A footbar swings on two arms, one outside each wooden side board, and must lock at different angles. Design the plate that locks it, 600 a year.

Datum is the arm's pivot, a 14 mm steel journal running through the plate into the board. Each arm has a lock pin with a 10 mm nose, opposite the bar. Locked, it sits 85 mm from the pivot; the user's pull brings it in to 73 mm, where it must swing freely. Provide at least seven settings, spread evenly either side of upright.

A push on the bar puts up to 2,620 N on the pin, across the arm. In low settings the push also pulls the pin towards release. The board is 32 mm thick walnut, reaching 28 mm above and 107 mm below the pivot. The arm's gear runs close over the outer face, so nothing may stand proud. Visible; sweat.

The pin hammers small contact faces in a visible, sweaty place, so I use 6 mm stainless 420, hardened. It is laser-cut with stock left on, milled to size, then hardened and polished.

An 11 mm arc slot at 73 mm radius lets the pin swing. Nine notches, 10.2 mm wide, open outwards from it at 17° steps, with mouths rounded 1.5 mm. The two outermost on each side, which hold the bar lowest, are raked 18°, so a load turning the bar down helps to draw the pin deeper into its notch. The others are straight. Some settings still depend partly on friction, which needs testing.

The outer radius of 97 mm leaves 7 mm beyond the notches and stays on the board; the top is 20 mm above the pivot.

The turning moment is 2,620 × 85 = 223 N·m. Four 12 mm pins in blind holes in the back, at 55 mm radius, carry it into the wood with about 1,010 N each. The holes are 4 mm deep, so the front stays closed. Two countersunk M6 screws only clamp.

The model, in OpenSCAD:

```openscad
// Index plate.

$fn = 96;
LARGE_FN = 360;
eps = 0.01;

M6_CLEAR = 6.6;
M6_SINK = 13.5;
PLATE_R = 97;
PLATE_TOP = 20;
PLATE_T = 6;
PLATE_SCREW = [87, 10];
PLATE_CORNER_R = 6;
KEY_HOLE = 12.1;
KEY_IN = 4;
KEY_FLOOR_R = 0.5;
KEY_R = 55;
KEY_ANGLES = [-70, -25, 25, 70];
PIN_NOSE = 10;
ARC_R = 73;
ARC_W = 11;
LOCK_R = 85;
NOTCH_W = 10.2;
NOTCH_STEP = 17;
MOUTH_R = 1.5;
NOTCH_RAKES = [-18, -18, 0, 0, 0, 0, 0, 18, 18];
LIFT = LOCK_R - ARC_R;
SLOT_W = 14;
SIDES = [-1, 1];

PLATE_SCREWS = [for (s = SIDES) [s * PLATE_SCREW[0], PLATE_SCREW[1]]];
KEYS = [for (angle = KEY_ANGLES) [KEY_R * sin(angle), -KEY_R * cos(angle)]];

slot_in = ARC_R - ARC_W / 2;
slot_out = ARC_R + ARC_W / 2;
seat = LOCK_R - (NOTCH_W - PIN_NOSE) / 2;

module lower_half() {
    intersection() {
        children();
        translate([-PLATE_R, -PLATE_R])
            square([2 * PLATE_R, PLATE_R]);
    }
}

module plate_outline() {
    hull() {
        lower_half()
            circle(r = PLATE_R, $fn = LARGE_FN);
        for (s = SIDES)
            translate([s * (PLATE_R - PLATE_CORNER_R), PLATE_TOP - PLATE_CORNER_R])
                circle(r = PLATE_CORNER_R);
    }
}

module arc_slot() {
    lower_half()
        difference() {
            circle(r = slot_out, $fn = LARGE_FN);
            circle(r = slot_in, $fn = LARGE_FN);
        }
    for (s = SIDES)
        translate([s * ARC_R, 0])
            circle(d = ARC_W);
}

module notch() {
    circle(d = NOTCH_W);
    translate([-NOTCH_W / 2, 0])
        square([NOTCH_W, LIFT]);
}

// notches, open to the arc slot, with rounded mouths
module notched_slot() {
    offset(r = -MOUTH_R)
        offset(delta = MOUTH_R) {
            arc_slot();
            for (i = [0 : len(NOTCH_RAKES) - 1])
                rotate((i - floor(len(NOTCH_RAKES) / 2)) * NOTCH_STEP)
                    translate([0, -seat])
                        rotate(NOTCH_RAKES[i])
                            notch();
        }
}

// blind key hole from below, with a rounded floor
module key_hole() {
    rotate_extrude()
        hull() {
            translate([0, -eps])
                square([KEY_HOLE / 2, eps]);
            translate([KEY_HOLE / 2 - KEY_FLOOR_R, KEY_IN - KEY_FLOOR_R])
                circle(r = KEY_FLOOR_R);
            square([KEY_HOLE / 2 - KEY_FLOOR_R, KEY_IN]);
        }
}

// countersunk 90 degrees from the top
module screw_hole() {
    sink = (M6_SINK - M6_CLEAR) / 2;
    translate([0, 0, -eps])
        cylinder(d = M6_CLEAR, h = PLATE_T + 2 * eps);
    translate([0, 0, PLATE_T - sink])
        cylinder(r1 = M6_CLEAR / 2, r2 = M6_SINK / 2 + eps, h = sink + eps);
}

difference() {
    // plate with the arc slot
    linear_extrude(PLATE_T)
        difference() {
            plate_outline();
            notched_slot();
        }

    for (p = KEYS)
        translate(p)
            key_hole();

    // pivot hole and countersunk screw holes
    translate([0, 0, -eps])
        cylinder(d = SLOT_W, h = PLATE_T + 2 * eps);
    for (p = PLATE_SCREWS)
        translate(p)
            screw_hole();
}
```
